To set its volume, a micropipette needs an adjustable upper stop for the plunger that moves 0.635 mm a turn and doesn't creep under a spring of about 2 N. It runs in a 1/4-40 nut that extends from z = 0 to 7 mm; at full volume the stop face is at z = -25, where it meets the 4.2 mm collar of a 2.5 mm rod that slides through the middle, and from there it goes down 19 turns, with 0.75 of a turn spare at each end. A sleeve with a 5.6 mm bore and flats 4.45 mm apart must be turned by it at z = -22 to -16.5, or 2.2 mm lower during calibration, and a plastic driver, 6 mm high, is moulded round its top and lands on the nut at the lower limit. It should survive 30 N upward on the stop, 210 N·mm from the hand and steam at 121 °C; we make 20,000 a year.

Accuracy rests on this thread, so it is cut in metal: 303 stainless, which turns well and withstands steam. At 0.635 mm pitch the lead angle is about 2°, well inside friction, so the spring can't turn the screw.

A 2.8 mm bore passes the rod. The lower end face is the stop, and even across its flats it is 4.4 mm wide, so it backs the 4.2 mm collar out to its edge. The thread is 19.7 mm long, which covers the nut plus 19.75 turns of travel. The lower flats run 21.7 mm and stay in the sleeve over that whole travel.

Just below the thread a 4 mm groove takes a DIN 6799 clip, which meets the nut 0.75 of a turn above full volume. The tube left there has 6.4 mm², so 30 N gives 5 MPa. At the top, flats take the driver's torque and a 4.3 mm groove keeps it from pulling off. That groove is the weakest place in twist above the nut: 210 N·mm / 12.8 mm³ = 16 MPa.

The model, in build123d:

```python
"""Volume screw, drawn upward from its stop face: z = 0 here is z = -25 in the brief. Sizes that end in _Z are heights above the handle's foot, which lies 74 mm below the nut."""

from build123d import *

UP = (Align.CENTER, Align.CENTER, Align.MIN)
SCREW_D, SCREW_PITCH = 6.35, 25.4 / 40
SET_TURNS, SPARE_TURNS = 19, 0.75  # from 10 down to 0.5, and room at each end to calibrate out the pieces' tolerances
NUT_Z = 74
NUT_L = 7
SCREW_Z, SHANK_D, FLATS, SCREW_BORE, FLAT_L = 49, 5.4, 4.4, 2.8, 21.7
ADAPTER_Z, ADAPTER_L = NUT_Z + NUT_L + (SET_TURNS + SPARE_TURNS) * SCREW_PITCH, 6
KEY_D, KEY_W = 4.3, 1.6  # groove that keys the adapter on the screw
SCREW_CLIP = (4, 9, 0.7)  # DIN 6799: groove, outside, thickness
SCREW_CLIP_Z = NUT_Z - SPARE_TURNS * SCREW_PITCH - SCREW_CLIP[2]
SCREW_L, SCREW_THREAD = ADAPTER_Z + ADAPTER_L - SCREW_Z, (NUT_Z - 0.2 - SCREW_Z, ADAPTER_Z - SCREW_Z)
KEY_AT = SCREW_L - (ADAPTER_L + KEY_W) / 2
SCREW_GROOVE = (SCREW_CLIP_Z - SCREW_Z - 0.05, SCREW_CLIP_Z - SCREW_Z + SCREW_CLIP[2] + 0.05)


def section(*points):
    """A face to revolve about z, from (radius, height) points."""
    return Face(Wire.make_polygon([(r, 0, z) for r, z in points]))


r, major, (start, end), (low, high) = SHANK_D / 2, SCREW_D / 2, SCREW_THREAD, SCREW_GROOVE
with BuildPart() as screw:
    revolve(section((SCREW_BORE / 2, 0), (r - 0.2, 0), (r, 0.2), (r, low), (SCREW_CLIP[0] / 2, low), (SCREW_CLIP[0] / 2, high), (r, high), (r, start), (major, start + major - r),
                    (major, end - major + r), (r, end), (r, KEY_AT), (KEY_D / 2, KEY_AT), (KEY_D / 2, KEY_AT + KEY_W), (r, KEY_AT + KEY_W),
                    (r, SCREW_L), (SCREW_BORE / 2, SCREW_L)), Axis.Z)
    for z, length in ((0, FLAT_L), (end, ADAPTER_L)):  # flats for the clutch sleeve and for the adapter
        with Locations((0, 0, z)), PolarLocations(FLATS / 2 + 1, 2):
            Box(2, SCREW_D, length, align=UP, mode=Mode.SUBTRACT)

result = screw.part
```
